Lid of a plug-in obstacle sensor for a drone. Four infrared lamps look out sideways, and one receiver on top waits for their echo.

Datum: the head's upright axis and the top face of its circuit board (z 0), in mm.

- The base's rim is at z 1.1, 23.6 wide and 27 long, with 5 mm corners.
- Lamps 3 across lie on the rim's plane, one in the middle of each side.
- The receiver on the axis has a flange 5.2 across up to z 4.3 and a dome 4.4 across above it, which must look out.
- The base has 1.5 holes, 2.9 deep, at (6, 7.5) and (-6, -7.5).
- No lamp may shine on the receiver inside the head.
- Four plug pins push the board up as the head is fitted; allow 10 N.
- 100,000 a year.

The hard part is light inside the head: a lamp seen directly would drown any echo. A wall about 1 mm thick therefore hangs from the roof around the receiver and ends 0.05 mm above the board. The same wall holds the board down when the pins push it up. At 10 N on some 30 mm² of edge that is 0.3 MPa.

The cap is moulded in opaque ABS with a 1.2 mm wall and parted on the lamps' axes. Each port is then half in the cap and half in the base, and needs no slide. The ports are 3.2 mm across, with raised rims.

The roof has a 4.6 mm hole for the dome and covers the flange, so the receiver cannot be pulled out. Two 1.3 mm pegs on diagonal corners locate the cap in the base for cementing.

The model, in build123d:

```python
"""Head cap. The origin is on the head's axis, but heights are the drone's: the board's top face, z 0 in the brief, is at z 63.1 here."""

import math
from functools import cache
from build123d import *

WALL = 1.2
THIN = 1.0
DRAFT = 1.0
LEAST_DRAFT = 0.6
GLUE, PLAY = 0.1, 0.1  # bond line; room on each side of a moulded fit
HEAD_W = 23.6
HEAD_L = 27
HEAD_SEAM = 64.2
HEAD_EDGE = 66.9
HEAD_TOP = 68.8
HEAD_BOARD_Z = 62.3
HEAD_POSTS = [(6, 7.5), (-6, -7.5)]
EMITTERS = [(HEAD_W / 2, 0), (HEAD_L / 2, 90), (HEAD_W / 2, 180), (HEAD_L / 2, 270)]  # distance to the wall, direction
PORT = 3.2
PORT_RIM = (1.1, 0.5)  # how far the emitters' rims stand out at the sides, and at the ends
LIGHT_WELL = [(0, -3.75), (1.7, -3.75, 1.5), (5.7, -1.5, 1.2), (5.7, 1.5, 1.2), (1.7, 3.75, 1.5), (0, 3.75)]  # wall between receiver and emitters
SIDE = Plane.YZ


def slope(degrees):
    return math.tan(math.radians(degrees))


def rect(x0, x1, y0, y1, r=0):
    return [(x0, y0, r), (x1, y0, r), (x1, y1, r), (x0, y1, r)]


def centred(w, h, r=0, x=0, y=0):
    return rect(x - w / 2, x + w / 2, y - h / 2, y + h / 2, r)


def whole(half):
    """A symmetric outline from its right half; a point on the axis stays only if it is a rounded crown."""
    return [p for p in half if p[0] or len(p) > 2] + [(-p[0], *p[1:]) for p in half[::-1] if p[0]]


def ring(points, z=0, inset=0):
    """The lines and arcs of an outline of (x, y, corner radius), drawn in by inset, at height z."""
    spots = [Vector(p[0], p[1], z) for p in points]
    hand = math.copysign(1, sum(a.cross(b).Z for a, b in zip(spots, spots[1:] + spots[:1])))
    corners = []
    for k, p in enumerate(spots):
        a, b = (p - spots[k - 1]).normalized(), (spots[(k + 1) % len(spots)] - p).normalized()
        turn, bisector = math.atan2(a.cross(b).Z, a.dot(b)), Vector(0, 0, 1).cross(a + b).normalized()
        p = p + bisector * (hand * inset / math.cos(turn / 2))
        r = points[k][2] if len(points[k]) > 2 else 0
        r = r and max(r - inset * hand * math.copysign(1, turn), 0.15)
        run = r * abs(math.tan(turn / 2))
        corners.append((p - a * run, r and p + bisector * math.copysign(r / math.cos(turn / 2) - r, turn), p + b * run))
    edges = []
    for (start, middle, end), after in zip(corners, corners[1:] + corners[:1]):
        edges += [Edge.make_three_point_arc(start, middle, end)] if middle else []
        edges.append(Edge.make_line(end, after[0]))
    return edges


def flank(a, b):
    """The flat, conical or ruled face between two matching edges."""
    if a.geom_type == GeomType.LINE:
        return Face(Wire.make_polygon([a @ 0, a @ 1, b @ 1, b @ 0]))
    c, shift = a.arc_center, b.arc_center - a.arc_center
    if math.hypot(shift.X, shift.Y) > 1e-7:
        return Face.make_surface_from_curves(a, b)
    return Face.revolve(Edge.make_line(a @ 0, b @ 0), math.degrees(a.length / a.radius), Axis(c, (a @ 0 - c).cross(a % 0)))


def stack(points, *levels, at=Plane.XY):
    """A solid through an outline at several (height, inset)."""
    rings = [ring(points, z, inset) for z, inset in levels]
    flanks = [flank(a, b) for low, high in zip(rings, rings[1:]) for a, b in zip(low, high)]
    return Solid(Shell([Face(Wire(rings[0])), *flanks, Face(Wire(rings[-1]))])).transform_shape(at.reverse_transform)


def block(points, z0, z1, draft=0, inset=0, at=Plane.XY):
    """An outline raised from z0 to z1, and narrowing on its way by the draft."""
    return stack(points, (z0, inset), (z1, inset + abs(z1 - z0) * slope(draft)), at=at)


def post(x, y, d, z0, z1, draft=0, at=Plane.XY):
    """A round post or hole of diameter d at z0, narrowing toward z1 by the draft."""
    base, h = Plane((x, y, z0), z_dir=(0, 0, z1 - z0)), abs(z1 - z0)
    return (Solid.make_cone(d / 2, d / 2 - h * slope(draft), h, base) if draft else Solid.make_cylinder(d / 2, h, base)).transform_shape(at.reverse_transform)


def blend(*sections):
    """A ruled solid through (outline, height, inset)."""
    return Solid.make_loft([Wire(ring(*s)) for s in sections], ruled=True)


HEAD = centred(HEAD_W, HEAD_L, 5)


def emitter_ports(d, inner, outer=None):
    return [post(0, HEAD_SEAM, d, wall + inner, wall + (outer or PORT_RIM[a % 180 > 0]), at=SIDE).rotate(Axis.Z, a) for wall, a in EMITTERS]


@cache
def make_head_cap():
    plateau = centred(12, 20, 2)
    dome = lambda wall: blend((HEAD, HEAD_SEAM, wall), (HEAD, HEAD_EDGE - 0.4 - 0.7 * wall, wall + 0.08), (HEAD, HEAD_EDGE - 0.9 * wall, 0.5 + 0.8 * wall), (plateau, HEAD_TOP - wall, 0.2 * wall))
    with BuildPart() as cap:
        add(dome(0))
        add([p & block(centred(40, 40), HEAD_SEAM, 80) for p in emitter_ports(PORT + 2.1, -0.8)])
        add([dome(WALL), post(0, 0, 4.6, 60, 80), *emitter_ports(PORT, -2, 2)], mode=Mode.SUBTRACT)
        add([post(x, y, 2.4, HEAD_SEAM, HEAD_TOP - 0.8, -DRAFT).fuse(post(x, y, 1.5 - 2 * GLUE, HEAD_SEAM, HEAD_SEAM - 2.2)) for x, y in HEAD_POSTS])
        # A wall down to the board keeps the emitters' light off the receiver, and holds the board down as the head is plugged in
        foot, roof = HEAD_BOARD_Z + 0.8 + PLAY / 2, HEAD_TOP - WALL + 0.2
        add(block(whole(LIGHT_WELL), foot, roof, -LEAST_DRAFT).cut(block(whole(LIGHT_WELL), foot, roof, LEAST_DRAFT, THIN + 0.05)))
    return cap.part


result = make_head_cap()
```
